A suction frame that lifts sheet metal boxes has two side members, and each must also lead the vacuum to two suction cups and store some of it in case the supply fails. From the member's middle, the cups' threaded ports sit underneath at 184 mm each way, and the supply port sits on top at 60 mm; each port has an 18.8 mm spigot and a 25 mm flange. Cross members close off both ends, with their near faces 201.7 mm from the middle. Aim for at least 1 litre inside at −0.8 bar. Each cup pulls down with 165 N, and the frame is held 76 mm each side of the middle. Production is 1,000 a year.

A closed tube can be beam, pipe and reservoir at once, which saves hoses to each cup. Square tube gives the ports a flat seat.

I take 60.3 mm S235 tube with a 2 mm wall. Cut to 403 mm, it holds 56.3² × 403 = 1.28 litres. Its flat is about 52 mm wide, enough for a 25 mm flange and its weld.

Bending hardly matters: 165 N at 108 mm beyond the support is 18 N m on a section modulus of 8,500 mm³, or 2 MPa. The vacuum loads the flat walls more. Taken as a strip held at both edges, 0.08 × 56.3² / 12 × 6 / 2² gives 32 MPa, which is still low.

Three 19 mm holes go through one wall only, two below and one above. The ends are sawn square for airtight welds to the cross members, and their edges are broken by 0.3 mm.

The part in CadQuery (millimetres):

```python
"""Long bar. Sealed by the end bars, it leads the vacuum from its feed to two cups."""

import cadquery as cq

SIDES = (-1, 1)
EDGE_BREAK = 0.3  # on both sawn ends, inside and out, by hand before welding
FRAME_Y = 262
TUBE = 60.325
TUBE_WALL = 2
TUBE_CORNER = 4
CUP_Y = 184
PORT_SPIGOT = 19
FEED_Y = 60


def square_tube(size, wall, corner, length):
    """A tube along x about its middle."""
    bore = size - 2 * wall
    inside = cq.Workplane("YZ").rect(bore, bore).extrude(length / 2, both=True).edges("|X").fillet(corner - wall)
    return cq.Workplane("YZ").rect(size, size).extrude(length / 2, both=True).edges("|X").fillet(corner).cut(inside)


def deburred(section):
    """A sawn length along x, with the edges of both ends broken."""
    return section.faces("<X or >X").edges().chamfer(EDGE_BREAK)


feed_port = (
    cq.Workplane("XY", origin=(0, 0, TUBE / 2))
    .moveTo(FEED_Y, 0)
    .circle(PORT_SPIGOT / 2)
    .extrude(-TUBE_WALL)
)
cup_ports = (
    cq.Workplane("XY", origin=(0, 0, -TUBE / 2))
    .pushPoints([(j * CUP_Y, 0) for j in SIDES])
    .circle(PORT_SPIGOT / 2)
    .extrude(TUBE_WALL)
)

result = (
    deburred(square_tube(TUBE, TUBE_WALL, TUBE_CORNER, 2 * (FRAME_Y - TUBE)))
    .cut(feed_port)
    .cut(cup_ports)
)
```
